Please design the carrier of a vacuum nozzle that surrounds a screwdriver bit and floats 12 upward on its own guide block. One a robot, 400 a year.

Origin: the nozzle's tip on the bit's axis; y back, z up, at rest.

- Nozzle: 16 in diameter, its top end at z 49, to be changed from below. The 4 mm bit runs through it.
- Guide block: face y 37, centre z 129, M3 threads 20 x 20.
- The screwdriver's chuck ends at z 64 and may stay down while the nozzle rises.
- Legs of the driver's slide stand at x ±15, with a roof at z 158.
- Return spring on top at y 32, inner diameter 4.5, a few newtons.
- Fixed 8 mm stop pin at x 0, z 98, reaching forward to y 30.
- A screw hopper stands behind y 42, up to z 64.

In a crash the nozzle meets 220 N.

The nozzle sits 37 ahead of the guide, so the part is an L. I mill it from 6061 plate in one piece, 28 wide, which leaves 1 to each leg.

The foot's top is the tight spot. Raised by 12 it must stay under the chuck, so it may reach z 52; I stop at 51.5. The foot is 10.5 thick and takes the nozzle in a bore 8 deep, with an M4 set screw from the side. A 4.5 mm hole passes the bit.

The upright leg is 10 thick and ends at z 145, which keeps 1 under the roof when raised. Its slot, 20 x 8.6, stops the float on the pin at both ends. Beside the slot 19.4 mm of width remain: 220 N x 32 mm gives 22 MPa there. A 3.5 mm fillet eases the inner corner.

The M3 heads sink into the front, and a 3 mm dowel in the top centres the spring.

The model, in CadQuery:

```python
"""Nozzle holder."""

import cadquery as cq

CLEARANCE = {3: 3.4, 4: 4.5, 5: 5.5, 6: 6.6, 8: 9}
COUNTERBORE = {3: 6.5, 4: 8.2, 6: 11}
DOWEL_SEAT = {3: 2.98, 5: 4.98, 8: 7.98}  # reamed tight for m6 pins

TOOL_PLATE_Y = (50, 58)
NOZZLE_BLOCK_Z = 129
NOZZLE_FLOAT = 12
SLIDE_Y = (27, 37)
SPRING_Y = 32
HOLDER_HALF, HOLDER_Z, HOLDER_TOP = 14, (41, 51.5), NOZZLE_BLOCK_Z + 16
STOP_PINS, STOP_PIN_D = [(0, TOOL_PLATE_Y[1], 98), (-20, TOOL_PLATE_Y[1], 190)], 8  # in slots of the nozzle holder and the driver slide
NOZZLE_D = 16
NOZZLE_LENGTH = 49
NOZZLE_SET_Z = 45
HOLDER_FIX = [(x, z) for x in (-10, 10) for z in (NOZZLE_BLOCK_Z - 10, NOZZLE_BLOCK_Z + 10)]

# foot and upright
holder = (
    cq.Workplane("YZ")
    .polyline([
        (-12, HOLDER_Z[0]),
        (SLIDE_Y[1], HOLDER_Z[0]),
        (SLIDE_Y[1], HOLDER_TOP),
        (SLIDE_Y[0], HOLDER_TOP),
        (SLIDE_Y[0], HOLDER_Z[1]),
        (-12, HOLDER_Z[1]),
    ])
    .close()
    .extrude(HOLDER_HALF, both=True)
    .edges("|Z and <Y")
    .fillet(6)
    .edges(cq.selectors.NearestToPointSelector((0, SLIDE_Y[0], HOLDER_Z[1])))
    .fillet(3.5)
)

# The slot whose ends meet the tool plate's pin and end a float.
front = cq.Workplane("XZ", origin=(0, SLIDE_Y[0], 0))
pin = STOP_PINS[0]
holder = (
    holder.copyWorkplane(front)
    .center(pin[0], pin[2] - NOZZLE_FLOAT / 2)
    .slot2D(NOZZLE_FLOAT + STOP_PIN_D, STOP_PIN_D + 0.6, 90)
    .cutBlind(-(SLIDE_Y[1] - SLIDE_Y[0]))
)

# The joint's clearance holes, with their counterbores.
holder = (
    holder.copyWorkplane(front)
    .pushPoints(HOLDER_FIX)
    .cboreHole(CLEARANCE[3], COUNTERBORE[3], 5)
)

# nozzle seat, its set screw and the spring's dowel
holder = (
    holder.faces("<Z")
    .workplane(origin=(0, 0, HOLDER_Z[0]))
    .cboreHole(CLEARANCE[4], NOZZLE_D, NOZZLE_LENGTH - HOLDER_Z[0])
    .faces(">X")
    .workplane(origin=(HOLDER_HALF, 0, NOZZLE_SET_Z))
    .hole(4, 8)
    .faces(">Z")
    .workplane(origin=(0, SPRING_Y, HOLDER_TOP))
    .hole(DOWEL_SEAT[3], 10)
)

result = holder
```
